A torque transducer needs the flange that joins its measuring body to a gear unit, 100 a year. Taking the gear unit's flange face as datum, its 230 j6 spigot stands 4 mm into our part, its rim is 300 across, and four M12 bolts come through clearance holes on a 265 circle, at 45 degrees to the main axes; up to 25 mm of length is free. On the other side sits the body's end ring, 159.3 across, with a centring recess 120 × 3.2, eight M6 threads 12 deep on 144 (first at 0 degrees) and four 8 mm dowels, 20 long, on 140 (first at 22.5 degrees), half in each piece. The dowel holes are reamed in one pass that enters from the gear unit's side and runs on through the body. The joint carries 1,000 N m and must survive 2,500, and a 100 mm way must stay clear for a shaft.

The reamer decides the dowel holes: they run right through, from the recess floor to the body's seat, and the dowels can later be pressed in the same way. The part is a ring of 304 plate, turned and then drilled from both sides.

The recess is 230.04 mm, high in H7 so that a j6 spigot slides home, and 6 mm deep, 2 more than the spigot needs. With the seat sunk 3 mm on the other face, a 22 mm flange keeps 13 mm between them. That holds 10 mm of dowel. At 2,500 N m each dowel takes 2,500 / (4 × 0.07) = 8,930 N, or 123 MPa over 8 × 9.1 mm, against a yield of 205.

The seat leaves a pilot of 119.97 mm standing, for 0.03 mm of play. Countersunk M6 × 20 screws sit 1.5 mm below the recess floor, clear of the spigot, and enter the body by 8.5 mm. The rim is tapped M12 right through, so the bolts need no nuts.

The part in FreeCAD (millimetres):

```python
"""Recess flange."""

import math

import FreeCAD as App
import Part
from FreeCAD import Vector

RIM_D = 300
BORE_D = 100
SPIGOT_D = 230
RECESS_OVER = 0.04
LOWER_T = 22
RECESS_H = 6  # takes the gear unit's spigot
BOLT_CIRCLE, BOLT_COUNT, BOLT_START = 265, 4, 45
BOLT_D = 12
EDGE, MOUTH = 0.5, 0.3  # chamfers on turned edges and at holes
PILOT_D = 120
PILOT_H = 3
PILOT_PLAY = 0.03
SEAT_D = 178  # the sunk face round the pilot, on which the body is clamped
SCREW_CIRCLE, SCREW_COUNT = 144, 8
SINK_D = 13.5
SCREW_L, SCREW_CLEAR, LOWER_SINK = 20, 6.6, 1.5
DOWEL_CIRCLE = 140
DOWEL_COUNT = 4
DOWEL_START = 22.5
DOWEL_D = 7.99  # 0.02 tight


def polar(radius, count, start=0):
    """Points evenly spaced on a circle, the first at the start angle."""
    angles = [math.radians(start + i * 360 / count) for i in range(count)]
    return [Vector(radius * math.cos(a), radius * math.sin(a), 0) for a in angles]


BOLTS = polar(BOLT_CIRCLE / 2, BOLT_COUNT, BOLT_START)
SCREWS = polar(SCREW_CIRCLE / 2, SCREW_COUNT)
DOWELS = polar(DOWEL_CIRCLE / 2, DOWEL_COUNT, DOWEL_START)
FLIP = App.Rotation(Vector(1, 0, 0), 180)
LOWER_SEAT = App.Placement(Vector(0, 0, LOWER_T - PILOT_H), FLIP)


def circles(part, d):
    return [e for e in part.Edges if isinstance(e.Curve, Part.Circle) and abs(2 * e.Curve.Radius - d) < 0.1]


def turned(points):
    """A solid of revolution about Z, from the (radius, z) corners of its section."""
    corners = [Vector(r, 0, z) for r, z in points]
    section = Part.Face(Part.makePolygon(corners + corners[:1]))
    return section.revolve(Vector(0, 0, 0), Vector(0, 0, 1), 360)


def through_hole(d, thickness):
    """A tapped or reamed hole above z = 0, chamfered at both ends."""
    r = d / 2
    return turned([(0, 0), (r + MOUTH, 0), (r, MOUTH),
                   (r, thickness - MOUTH), (r + MOUTH, thickness), (0, thickness)])


def screw_seat(sink):
    """A 90 degree seat at the foot of a chamfered counterbore, over a clearance hole."""
    head, clear = SINK_D / 2, SCREW_CLEAR / 2
    return turned([(0, 0), (head + MOUTH, 0), (head, -MOUTH), (head, -sink),
                   (clear, -sink - (head - clear)), (clear, -SCREW_L), (0, -SCREW_L)])


def body_seat():
    """The ring that is turned out of a flange's inner face, and leaves the pilot standing."""
    pilot, seat = (PILOT_D - PILOT_PLAY) / 2, SEAT_D / 2
    return turned([(pilot, 0), (pilot, EDGE - PILOT_H), (pilot - EDGE, -PILOT_H),
                   (seat + EDGE, -PILOT_H), (seat, EDGE - PILOT_H), (seat, 0)])


flange = Part.makeCylinder(RIM_D / 2, LOWER_T)
flange = flange.cut(Part.makeCylinder((SPIGOT_D + RECESS_OVER) / 2, RECESS_H))
flange = flange.cut(Part.makeCylinder(BORE_D / 2, LOWER_T))
recess_mouth = [e for e in circles(flange, SPIGOT_D) if e.Curve.Center.z < RECESS_H / 2]
flange = flange.makeChamfer(EDGE, circles(flange, RIM_D) + circles(flange, BORE_D) + recess_mouth)

bolt_hole = through_hole(BOLT_D, LOWER_T)
flange = flange.cut([bolt_hole.translated(p) for p in BOLTS])

screw_hole = screw_seat(LOWER_SINK).transformed(App.Placement(Vector(0, 0, RECESS_H), FLIP).toMatrix())
flange = flange.cut([screw_hole.translated(p) for p in SCREWS])

flange = flange.cut(body_seat().transformed(LOWER_SEAT.toMatrix()))

dowel_hole = through_hole(DOWEL_D, LOWER_T - PILOT_H - RECESS_H)
flange = flange.cut([dowel_hole.translated(p + Vector(0, 0, RECESS_H)) for p in DOWELS])

result = flange
Part.show(result)
```
